- Outer cover of a pocket knife, on the side with a soft grip. It is what the palm feels.
- Datum: handle centre and the inner face of the plate it sits on. The plate is 0.61 mm thick, 89 × 18.6 mm, with its back edge cut down to y = 4 from x = 7 to the tail.
- Tools turn directly under the plate, so nothing may reach past its inner face.
- Rivet heads, 3.6 mm across and 0.75 mm high, stand on the plate at (-37, -1.6), (-7, 5.2), (1, 7.2) and (39, -3).
- Three curved rubber ribs must come through: 2.8 mm wide, 14.4 mm long, 11 mm radius, 5.4 mm pitch, the first from x = -38.1. Their base stays trapped beneath.
- A folded corkscrew lies above y = 5.1 beside the tail half.
- Height up to 5 mm; light; scratched by keys; salt water.
- 300,000 a year.

A hollow cover keeps the weight down and makes room for the rivet heads, so this is a drawn shell of 304 stainless, 0.46 mm thick. The steel draws well, resists salt and takes knocks from keys better than plastic.

It is 4.1 mm high at the crown, curved across at 22 mm inside and rounded off at both ends. The inside edge radius is 1.5 mm, about three times the sheet's thickness, so the draw does not tear it. Even at the rivet nearest the back there is room over the head.

The rim goes round the plate's edge with 0.1 mm for epoxy. It stops 0.2 mm short of the plate's inner face, so it grips 0.41 mm of the edge and never meets a tool. Along the recess its outside lies at y = 4.56, clear of the corkscrew.

The three slots follow the ribs with 0.05 mm of play all round. They are pierced after drawing, which would otherwise distort them.

CAD program (FreeCAD, mm):

```python
"""Near shell."""

import math

import FreeCAD as App
import Part
from FreeCAD import Vector

SHELL_T = 0.46
SHELL_H = 4.1
HEAD_END = [(-44.5, 8.2, 8), (-44.5, -8.2, 8)]
BACK_EDGE = [(44.5, 4, 1.8), (7, 4, 2.3), (5.6, 9.3, 1.8), (-5, 9.3, 300)]
LINER = [*HEAD_END, (-5, -9.3, 300), (44.5, -9.3, 10.5), *BACK_EDGE]
DOME_R, DOME_X, RIM_R = 22, 36, 1.5  # the shell's crown, where it rounds off at the ends, the inside of its edge
RIM_GAP, GLUE = 0.2, 0.1  # its rim stops short of the tools, and is glued round the liner's edge
RIB_X = -38.1
RIB_PITCH = 5.4
RIB_W = 2.8
RIB_L = 14.4
RIB_R = 11
RIB_PLAY = 0.05


def outline(corners, z=0):
    """A closed outline at height z, each corner (x, y, radius) rounded."""
    points = [Vector(x, y, z) for x, y, _ in corners]
    arcs = []
    for k, (here, corner) in enumerate(zip(points, corners)):
        come = (here - points[k - 1]).normalize()
        go = (points[(k + 1) % len(points)] - here).normalize()
        r, half = corner[2], come.getAngle(go) / 2
        start = here - come * (r * math.tan(half))
        middle = here + (go - come).normalize() * (r / math.cos(half) - r)
        end = here + go * (r * math.tan(half))
        arcs.append((start, middle, end))
    edges = []
    for k, arc in enumerate(arcs):
        edges.append(Part.LineSegment(arcs[k - 1][2], arc[0]).toShape())
        edges.append(Part.Arc(*arc).toShape())
    return Part.Wire(edges)


def grown(corners, by):
    """An anticlockwise outline, so much larger all round."""
    points, result = [Vector(x, y, 0) for x, y, _ in corners], []
    for k, (here, corner) in enumerate(zip(points, corners)):
        come, go = (here - points[k - 1]).normalize(), (points[(k + 1) % len(points)] - here).normalize()
        moved = here + (come + go).cross(Vector(0, 0, by / (1 + come.dot(go))))
        result.append((moved.x, moved.y, corner[2] + (by if come.cross(go).z > 0 else -by)))
    return result


def crown(out):
    """The dome, so far outside the shell's inner face; the liner's inner face is at z = 0."""
    r = DOME_R + out
    end = DOME_X + DOME_R / 2
    angle = math.asin(DOME_R / 2 / r)
    end_y = r * math.cos(angle)
    mid_x, mid_y = DOME_X + r * math.sin(angle / 2), r * math.cos(angle / 2)
    left, left_top = Vector(-end, 0, 0), Vector(-end, end_y, 0)
    right, right_top = Vector(end, 0, 0), Vector(end, end_y, 0)
    profile = Part.Wire([
        Part.LineSegment(left, left_top).toShape(),
        Part.Arc(left_top, Vector(-mid_x, mid_y, 0), Vector(-DOME_X, r, 0)).toShape(),
        Part.LineSegment(Vector(-DOME_X, r, 0), Vector(DOME_X, r, 0)).toShape(),
        Part.Arc(Vector(DOME_X, r, 0), Vector(mid_x, mid_y, 0), right_top).toShape(),
        Part.LineSegment(right_top, right).toShape(),
        Part.LineSegment(right, left).toShape(),
    ])
    dome = Part.Face(profile).revolve(Vector(0, 0, 0), Vector(1, 0, 0), 180)
    return dome.translated(Vector(0, 0, SHELL_H - SHELL_T - DOME_R))


def shell_form(out, rim=0):
    """All that lies within a face so far outside the shell's inner one, from the rim up."""
    walls = Part.Face(outline(grown(LINER, GLUE + out), rim)).extrude(Vector(0, 0, 3 * SHELL_H))
    form = walls.common(crown(out))
    # the top edges of the walls, without the crown's own edges at x = +-DOME_X
    edges = [
        e for e in form.Edges
        if e.BoundBox.ZMin > 0.5 and abs(abs(e.CenterOfMass.x) - DOME_X) > 0.01
    ]
    return form.makeFillet(RIM_R + out, edges)


def rib(x, grow=0):
    """A curved rib, its outer arc centred on x."""
    y = RIB_L / 2 + grow
    outer, inner = RIB_R + grow, RIB_R - grow
    outer_x = x - math.sqrt(outer**2 - y**2)
    inner_x = x + RIB_W - math.sqrt(inner**2 - y**2)
    a, b = Vector(outer_x, y, 0), Vector(outer_x, -y, 0)
    c, d = Vector(inner_x, -y, 0), Vector(inner_x, y, 0)
    profile = Part.Wire([
        Part.Arc(a, Vector(x - outer, 0, 0), b).toShape(),
        Part.LineSegment(b, c).toShape(),
        Part.Arc(c, Vector(x + RIB_W - inner, 0, 0), d).toShape(),
        Part.LineSegment(d, a).toShape(),
    ])
    body = Part.Face(profile).extrude(Vector(0, 0, 2 * SHELL_H))
    upright = [e for e in body.Edges if e.BoundBox.ZLength > SHELL_H]
    return body.makeFillet(0.4 + grow, upright)


part = shell_form(SHELL_T, RIM_GAP).cut(shell_form(0))
for k in range(3):
    part = part.cut(rib(RIB_X + k * RIB_PITCH + RIB_R, RIB_PLAY))

result = part
Part.show(result)
```
